The core of a small free-running front wheel on a shopping robot, between its tyre and its bearings. Datum: the wheel's axis and middle plane.
- Tyre: bonded on; bore 86.1 mm, width 24 mm.
- Two 608 bearings (8 × 22 × 7 mm), their outer faces 12 mm from the middle plane. A 12 mm sleeve, 10 mm long, runs between their inner rings.
- A 2 mm cover is bonded on each side. It has two curved windows, 4.4 mm wide on a 33 mm radius, each spanning 84° and opposite one another. The core must show through them in colour and stop the cover turning.
- The fork leaves 30 mm between its legs.
- Load: 500 N across the axle when the wheel hits a sill; about 220 rev/min.
- 120 a year.

At 120 a year, with raised curved ribs on both faces, I sinter the core in PA12 and paint it. No mould is needed, and the ribs come with the piece.

Sintered bores are not round enough for bearings, so both seats are bored afterwards, to 21.92 mm. The 0.08 mm of interference suits nylon, which gives more than metal. The sill knock presses on the seats with only 500 / (2 × 22 × 7) = 1.6 MPa.

Each outer ring rests on a shoulder. Inside it the core steps back 1 mm, so that it never rubs on the inner ring, and the 12.8 mm bore clears the sleeve. Between hub and rim the core thins to an 8 mm web with sloping flanks. The ribs are 4 mm wide and stand 1.7 mm proud: they fill the covers' windows with 0.2 mm of play and stay 0.3 mm below the surface.

The part in build123d (millimetres):

```python
"""Caster core. The wheel's core; its curved ribs key the side covers and show through them."""

from build123d import *

CASTER_W = 24
CORE_D = 86
CASTER_COVER_T = 2
ARC_R = 33
ARC_W = 4
ARC_SPAN = 84
WHEEL_BEARING = "608"
WHEEL_PIN = (8, 40)
SIDE_SPACER = 2.9
BEARINGS = {"6001": (12, 28, 8, 17.1), "6002": (15, 32, 9, 20.4), "6003": (17, 35, 10, 22.8), "608": (8, 22, 7, 12.5)}  # bore, outside, width, inner ring
BEARING_PRESS = 0.02
CORE_PRESS = 0.08
EDGE_BREAK = 0.5


def turn(profile):
    """Revolves a list of diameters and heights about z."""
    with BuildSketch(Plane.XZ) as half:
        Polygon(*[(d / 2, z) for d, z in profile], align=None)
    revolve(half.sketch, Axis.Z)


def bearing_seat(name, press=BEARING_PRESS):
    _, outside, width, _ = BEARINGS[name]
    return outside - press, width


WHEEL_SPACER = (WHEEL_PIN[0] + 0.2, 12, SIDE_SPACER)
MIDDLE_SPACER = (*WHEEL_SPACER[:2], CASTER_W - 2 * BEARINGS[WHEEL_BEARING][2])


def cover_arcs(grow=0):
    for start in (45 - ARC_SPAN / 2, 225 - ARC_SPAN / 2):
        arc = Edge.make_circle(ARC_R, start_angle=start, end_angle=start + ARC_SPAN)
        SlotArc(arc, ARC_W + 2 * grow, mode=Mode.SUBTRACT if grow else Mode.ADD)


seat, width = bearing_seat(WHEEL_BEARING, CORE_PRESS)
half, web, bore = CASTER_W / 2, 4, MIDDLE_SPACER[1] + 0.8
with BuildPart() as core:
    face = [(bore, half - width - 1), (seat - 4, half - width - 1), (seat - 4, half - width), (seat, half - width), (seat, half - EDGE_BREAK), (seat + 1, half), (seat + 10, half),
            (seat + 14, web), (2 * ARC_R - 12, web), (2 * ARC_R - 8, half), (CORE_D, half)]
    turn(face + [(d, -z) for d, z in reversed(face)])
    with BuildSketch():
        cover_arcs()
    extrude(amount=half + CASTER_COVER_T - 0.3, both=True)

result = core.part
```
